This part holds the fixed spindle on which a crane's head turns. It sits inside the top of a column tube of 152.4 mm bore, which is closed by a ring-shaped top plate 19 mm thick whose hole can be cut to suit. Measured down from the plate's upper face, the spindle's ground shank is 65.05 mm in diameter and 118 mm long. An M12 lock screw comes in radially through the tube, 101 mm down, and bears on the shank. The spindle passes on a tilting moment of up to 1.4 kN m and must never work loose. Forty are made a year.

A tilting moment in a round seat is carried by pressure at its two ends, so length counts most. The socket is 120 mm long. Over 118 mm of a 65 mm shank, 1.4 kN m gives a peak of 6 × 1.4 × 10⁶ / (65 × 118²) = 9 MPa, which is low for steel.

It is turned from S235 bar, because it has to be welded into the top plate. Welding would distort a finished bore, so the seat is left small and bored to 65.00 mm afterwards. The shank then presses in with 0.05 mm of interference.

At 100 mm outside, the wall is 17.5 mm. That gives the M12 lock screw almost one and a half diameters of thread, and still leaves 26 mm to the tube all round. The screw's hole lies near the lower end, far from the weld. Chamfers of 1 mm lead the spindle in.

The model, in build123d:

```python
"""Spindle socket."""

from functools import cache
from build123d import *

LEAD_IN = 0.5
COLUMN_TOP = 866
SPINDLE_SOCKET_D, SPINDLE_SOCKET_LENGTH, SPINDLE_SHANK = 100, 120, 65
LOCK_Z = 765
LOCK_SCREW = (12, 55)
DOWN = (Align.CENTER, Align.CENTER, Align.MAX)


def outline(*corners):
    """A polygon; a corner (x, y, r) is rounded."""
    with BuildSketch() as shape:
        with BuildLine():
            Polyline(*[corner[:2] for corner in corners], close=True)
        make_face()
        for x, y, r in (corner for corner in corners if len(corner) == 3):
            fillet(shape.vertices().sort_by_distance((x, y, 0))[0], r)
    face = shape.face()
    return face if face.normal_at().Z > 0 else -face


def half_section(*corners):
    """Half the section of a round piece, through corners (d, z); a corner (d, z, c) is chamfered."""
    points = [Vector(corner[0] / 2, corner[1]) for corner in corners]
    path = []
    for corner, before, point, after in zip(corners, points[-1:] + points[:-1], points, points[1:] + points[:1]):
        path += [point + (other - point).normalized() * corner[2] for other in (before, after)] if len(corner) == 3 else [point]
    return Plane.XZ * outline(*[(point.X, point.Y) for point in path])


def ring_section(bore, d, length, edge=LEAD_IN):
    return half_section((bore, 0, edge), (d, 0, edge), (d, length, edge), (bore, length, edge))


def blind(d, depth, places):
    with Locations(*places):
        Cylinder(d / 2, depth, align=DOWN, mode=Mode.SUBTRACT)


def facing(origin, way):
    """A place whose z points along way."""
    return Plane(origin, z_dir=way).location


@cache
def make_spindle_socket():
    with BuildPart() as socket:
        revolve(Pos(0, 0, -SPINDLE_SOCKET_LENGTH) * ring_section(SPINDLE_SHANK, SPINDLE_SOCKET_D, SPINDLE_SOCKET_LENGTH, 1), Axis.Z)
        blind(LOCK_SCREW[0], SPINDLE_SOCKET_D / 2, [facing((SPINDLE_SOCKET_D / 2, 0, LOCK_Z - COLUMN_TOP), (1, 0, 0))])
    return socket.part


result = make_spindle_socket()
```
